This plate is the fixed frame of a belay device; everything else is mounted on it. Datum: the hinge pin's centre on the front face, x right, y up, in mm.

- Hinge pin at (0, 0) and cam axle at (-31, 11): 6 mm tails, riveted flush behind. Each brings up to 4 kN sideways.
- Carabiner, 12 mm bar, at (-71.5, 6), 2 kN. Its curve leans 24 degrees there, toward the front.
- Peg of 3.2 mm at (-8.4, -3.6); spring foot of 1.4 mm wire at (-37.1, 17.3); countersunk ST2.9 screw from behind at (-63, -8.5).
- The cam's arm rests on a stop at y = 28.5, x = -77 to -79.
- A 6.5 mm ring rolls on an edge of this plate, with up to 980 N. Its centre moves along the ray at 103 degrees from the axle, 24.5 to 27.3 mm out, and arrives from the left. A lug of the cam stops on the same edge, 17 to 21 mm out. A wall of the cam, 30.5 mm from the axle, passes just beyond this edge's tip. With the arm on its stop, the ring's centre swings 12 mm round the handle's pin at (-60.5, 32.5), from its left through below to its right.

Rain and grit; 200,000 a year.

Two pins with 4 kN each, and a ring that rolls on the plate's edge, call for a strong, hard sheet that is still light. I take 7075-T6, 3 mm thick, anodised against rain.

A progressive die suits the volume: it pierces, notches and bends the strip. Only the spring's hole is drilled: at 1.8 mm, 0.6 thicknesses, it is too narrow to pierce in this alloy. The pin holes are then reamed together, which keeps their distance true. They are 6 mm, with 90 degree countersinks to 8 mm behind, so the riveted tails end flush.

The end with the eye is bent forward by 24 degrees to stand square to the carabiner. This alloy cracks in tight bends, so the inner radius is 21 mm, seven thicknesses. The eye is 16 mm wide, with edges rounded by 0.45 mm.

A cut-out in the upper edge gives ring and lug room to swing. Its right side is the hook, a straight flat 3.25 mm beside the ray, so that the ring's centre stays on it. Its left side rises into a horn that stops the cam's arm.

CAD program (FreeCAD, mm):

```python
"""Base plate."""

import FreeCAD as App
import Part
from FreeCAD import Vector
from math import cos, hypot, radians, sin, tan


def at(way, x, y=0, about=(0, 0)):
    """The point x along a direction and y to its left."""
    c, s = cos(radians(way)), sin(radians(way))
    return about[0] + x * c - y * s, about[1] + x * s + y * c


BASE_T = 3
GAP = 15.5  # between the plates
RUN = 0.1
AXLE = (-31, 11)
ARM, ARM_WAY = 36.5, 144
PIVOT = at(ARM_WAY, ARM)  # the handle pin, from the axle
HORN = 17.5  # the cam's open stop, above the axle
HANDLE_TRAVEL = 182
STUD_R = 12
STUD_WAY = 175
RING_D = 6.5
HEEL_R = hypot(*at(STUD_WAY + HANDLE_TRAVEL, STUD_R, about=PIVOT)) + RING_D / 2  # this wall of the cam keeps the ring on the hook's flat
HOOK_WAY, HOOK_TIP, HOOK_ROOT = 103, HEEL_R - RUN, 15.7
CAM_SPRING = dict(radius=7.2, turns=4.65, bend=2, hole=1.8)
SPRING_RUN = 3
SPRING_RIB_WAY = 225
COIL_WAY = SPRING_RIB_WAY + 360 * CAM_SPRING["turns"]
SPRING_HOLE = at(COIL_WAY, CAM_SPRING["radius"], SPRING_RUN + CAM_SPRING["bend"], AXLE)
BRAKE_WAY = 58
BRAKE_BEND = 100
BRAKE_Y = 7
CREST_Y = 12
BRAKE_END = -9.5
FOOT_T = 3.6
PEG_BORE = 3.3
CREST_WAY = BRAKE_WAY - BRAKE_BEND
PEG = at(BRAKE_WAY, BRAKE_END + 2, BRAKE_Y - FOOT_T / 2)
EYE, EYE_D = (-71.5, 6), 16  # takes the 12 mm bar of an EN 12275 carabiner
TOE_WAY, TOE_ANGLE, TOE_R = 205, 24, 7 * BASE_T  # its end is bent forward, square to the carabiner's curve
TOE = at(TOE_WAY, 3, about=EYE)
KEEL = -13  # its lower edge
SCREW = (-63, -8.5)
SCREW_SINK = 6.3
SCREW_CLEAR = 3.2
HINGE_END = [(8, -9, 10), (*at(CREST_WAY, 9, CREST_Y), 5.5)]
CUT_OUT = [*[(*at(HOOK_WAY, r, -RING_D / 2, AXLE), 1.5) for r in (HOOK_TIP, HOOK_ROOT)], (-45.5, 24, 15), (-48, 11, 3), (-54.5, 11, 3), (-55.7, 16.7, 3),
           (-73.5, 16.7, 13.5), (-76.2, AXLE[1] + HORN, 1.5)]  # hook, and room for lug and ring
BASE = [(-79.7, AXLE[1] + HORN, 1.5), (-85.5, 14.5, 35), (-87.5, -4.5, 13), (-66, KEEL, 40), (-53, KEEL, 25), (AXLE[0], KEEL + 4, 60),
        (-6, KEEL, 25), *HINGE_END, (*at(CREST_WAY, -43.5, CREST_Y), 25), *CUT_OUT]
TAIL_D = 6
SINK_D = 8


def outline(corners, z=0):
    """A closed outline through (x, y, radius) corners, at height z."""
    arcs = []
    for i, (x, y, r) in enumerate(corners):
        corner = Vector(x, y, z)
        back = (Vector(*corners[i - 1][:2], z) - corner).normalize()
        ahead = (Vector(*corners[(i + 1) % len(corners)][:2], z) - corner).normalize()
        half = back.getAngle(ahead) / 2
        start = corner + back * (r / tan(half))
        middle = corner + (back + ahead).normalize() * (r / sin(half) - r)
        end = corner + ahead * (r / tan(half))
        arcs.append((start, middle, end))
    edges = []
    for i, arc in enumerate(arcs):
        edges.append(Part.makeLine(arcs[i - 1][2], arc[0]))
        edges.append(Part.Arc(*arc).toShape())
    return Part.Face(Part.Wire(edges))


def upright(way, about=(0, 0)):
    """A sketch plane with x along a direction and y toward the front."""
    return App.Placement(
        Vector(*about, 0),
        App.Rotation(Vector(*at(way, 1), 0), Vector(0, 0, 1), Vector(*at(way, 0, -1), 0)),
    )


def flare(face):
    """A solid with walls square to a face of the bend, reaching past both sides of the plate."""
    near, far = [
        face.transformGeometry(App.Matrix(k, 0, 0, 0, 0, k, 0, 0, 0, 0, 1, 0, 0, 0, 0, 1))
        for k in (0.9, 1.2)
    ]
    walls = [Part.makeRuledSurface(a, b) for a, b in zip(near.Edges, far.Edges)]
    shell = Part.makeCompound([near, far] + walls)
    shell.sewShape(1e-3)
    return Part.makeSolid(shell)


plan = outline(BASE, -BASE_T).extrude(Vector(0, 0, GAP)).cut(
    Part.makeCylinder(EYE_D / 2, 2 * GAP, Vector(*EYE, -GAP))
)

# the plate is formed in a frame with the axis of the bend as z
centre = (-(TOE_R + BASE_T / 2) * tan(radians(TOE_ANGLE / 2)), TOE_R)  # of the bend
frame = upright(TOE_WAY, TOE).multiply(App.Placement(Vector(*centre, 0), App.Rotation()))
plan = plan.transformed(frame.inverse().toMatrix())
O, Z = Vector(0, 0, 0), Vector(0, 0, 1)
down = Vector(0, -BASE_T, 0)
line = Part.makeLine(Vector(0, -TOE_R, -120), Vector(0, -TOE_R, 120))  # where the bend starts

flat = line.extrude(Vector(-150, 0, 0)).common(plan)
parts = [f.extrude(down) for f in flat.Faces]

toe = line.rotated(O, Z, TOE_ANGLE).extrude(Vector(*at(TOE_ANGLE, 70), 0)).common(plan)
parts += [f.extrude(Vector(*at(TOE_ANGLE, 0, -BASE_T), 0)) for f in toe.Faces]

bend = line.extrude(down).revolve(O, Z, TOE_ANGLE)
inner = line.rotated(O, Z, -2).revolve(O, Z, TOE_ANGLE + 4).common(plan)  # 2 degrees over at each end
for f in inner.Faces:
    parts += bend.common(flare(f)).Solids

plate = parts[0].multiFuse(parts[1:], 1e-4).removeSplitter()
plate = plate.transformed(frame.toMatrix()).Solids[0]

rim = [e for e in plate.Edges
       if e.Length > BASE_T + RUN and hypot(e.CenterOfMass.x - EYE[0], e.CenterOfMass.y - EYE[1]) < EYE_D / 2 + 1.5]
plate = plate.makeFillet(0.45, rim)

# countersunk from behind
for (x, y), d, sink in (((0, 0), TAIL_D, SINK_D), (AXLE, TAIL_D, SINK_D), (SCREW, SCREW_CLEAR, SCREW_SINK)):
    back = Vector(x, y, -BASE_T)
    plate = plate.cut(Part.makeCylinder(d / 2, 2 * BASE_T, back).fuse(Part.makeCone(sink / 2, 0, sink / 2, back)))
for point, d in ((SPRING_HOLE, CAM_SPRING["hole"]), (PEG, PEG_BORE)):
    plate = plate.cut(Part.makeCylinder(d / 2, 2 * BASE_T, Vector(*point, -BASE_T)))

result = plate
Part.show(result)
```
